Connects an air piston to the rod end that drives a gripper's cam. Datum: the piston's front face, lengths forward.

- Piston: has a pocket 12 mm in diameter and 6.5 mm deep. An M6 screw comes through it from behind and reaches 11 mm into the rod. No air may leak through this joint; an O-ring 9 × 1.5 mm is available.
- Guide: a bronze bush of 16 mm H7 bore and a polyurethane lip seal for a 16 mm rod. The rod enters both with its front end first.
- Rod end: its rear face lies at 40 mm and has an M8 thread 14 mm deep.
- Forces: 1,005 N push and 844 N pull. The front joint is tightened to 8 N·m, about 5 kN, by a key in the piston's M6 screw.
- Stroke 18 mm, three million cycles.
- 600 a year.

The lip seal decides the surface: C45, turned, ground and hard chromed. Grinding to 15.94 mm leaves room for 0.015 mm of chrome on each side. The finished 15.97 mm runs in the bush with 0.03 mm of play.

The front end tapers at 20° over 2.5 mm, so the seal's lips are spread and not cut when the rod goes in. Ahead of it, a 12 mm M8 stud screws into the rod end until the shoulder seats. Its thread relief, 6.2 mm across, is the weakest section. Tightening puts 5,000/30.2 = 166 MPa of tension there. About half of the 8 N·m also twists it, with 4,000/46.8 = 85 MPa of shear. Together they count as √(166² + 3 × 85²) = 222 MPa, below the 305 MPa at which normalised C45 yields. The air's pull on the rod is small beside that.

At the rear, an 11.97 mm spigot centres the piston. A groove 1.2 mm deep squeezes the O-ring from 1.5 to about 1.2 mm. The M6 thread is 15 mm deep, more than the screw reaches.

The model, in build123d:

```python
"""Piston rod."""

from math import radians, tan
from build123d import *

LEAD = 0.5  # lead-in of bores and spigots
SMALL_LEAD = 0.3
SEAL_LEAD_L, SEAL_LEAD_ANGLE = 2.5, 20  # lead-in for the moving seals, ISO 3601-2
SEAL_LEAD = SEAL_LEAD_L * tan(radians(SEAL_LEAD_ANGLE))
RUN_FIT = 0.03  # clearance in the bush and in the piston's pocket
PORT_D = 9.728  # G1/8, ISO 228
THREADS = {4: (0.7, 3.3), 5: (0.8, 4.2), 6: (1.0, 5.0), 8: (1.25, 6.8), PORT_D: (0.907, 8.8)}  # pitch, tap drill
DRILL_POINT = 140
RELIEF_D, RELIEF_W = 6.2, 2.5  # at the end of an M8 thread
CORD_GROOVE_W = 2
CORD_GROOVE_DEPTH = 1.2
ROD_D, ROD_L, ROD_STUD_L, ROD_CHROME = 16, 40, 12, 0.015
SPIGOT_D = 12
SPIGOT_L = 6
ROD_TAP_DEPTH = 15
ROD_GROUND_D = ROD_D - RUN_FIT - 2 * ROD_CHROME
BOTTOM = (0, 0, -1)


def facing(way, *points):
    """Places whose Z looks that way."""
    return [Plane(origin=point, z_dir=way).location for point in points]


def half_section(*corners):
    """The section of a round piece about Z, from (diameter, z) corners."""
    with BuildSketch(Plane.XZ) as section:
        Polygon(*[(d / 2, z) for d, z in corners], align=None)
    return section.sketch


def round_cut(*corners):
    """Cuts a round hole along -Z at the current places, from the (diameter, depth) corners of its wall."""
    wall = [(0, 0), *[(d, -depth) for d, depth in corners]]
    if wall[-1][0]:
        wall.append((0, wall[-1][1]))
    section = Face(Wire.make_polygon([(d / 2, 0, z) for d, z in wall]))
    add(Solid.revolve(section, 360, Axis.Z), mode=Mode.SUBTRACT)


def point_of(d):
    return d / 2 / tan(radians(DRILL_POINT / 2))


def drill_depth(d, depth):
    """A blind thread is drilled three pitches deeper than it is tapped."""
    return depth + 3 * THREADS[d][0]


def tapped_hole(d, depth, lead=SMALL_LEAD):
    core, floor = THREADS[d][1], drill_depth(d, depth)
    round_cut((d + 2 * lead, 0), (d, lead), (d, depth), (core, depth), (core, floor), (0, floor + point_of(core)))


def cord_groove(diameter, start, width=CORD_GROOVE_W, depth=CORD_GROOVE_DEPTH):
    """The section of an O-ring groove; a negative depth sinks it into a shaft."""
    return half_section((diameter, start), (diameter + 2 * depth, start), (diameter + 2 * depth, start + width), (diameter, start + width))


def stud(root, length):
    """The (diameter, z) corners of an M8 stud with its relief, from z = root to its end."""
    rise = (8 - RELIEF_D) / 2
    return [(RELIEF_D, root), (RELIEF_D, root + RELIEF_W), (8, root + RELIEF_W), (8, root + length - rise), (RELIEF_D, root + length), (0, root + length)]


d, spigot = ROD_GROUND_D, SPIGOT_D - RUN_FIT
with BuildPart() as part:
    revolve(half_section((0, -SPIGOT_L), (spigot - 2 * LEAD, -SPIGOT_L), (spigot, LEAD - SPIGOT_L), (spigot, 0), (d, 0),
                         (d, ROD_L - SEAL_LEAD_L), (d - 2 * SEAL_LEAD, ROD_L), *stud(ROD_L, ROD_STUD_L)), Axis.Z)
    revolve(cord_groove(spigot, -(SPIGOT_L + CORD_GROOVE_W) / 2, depth=-CORD_GROOVE_DEPTH), Axis.Z, mode=Mode.SUBTRACT)
    with Locations(*facing(BOTTOM, (0, 0, -SPIGOT_L))):
        tapped_hole(6, ROD_TAP_DEPTH)

result = part.part
```
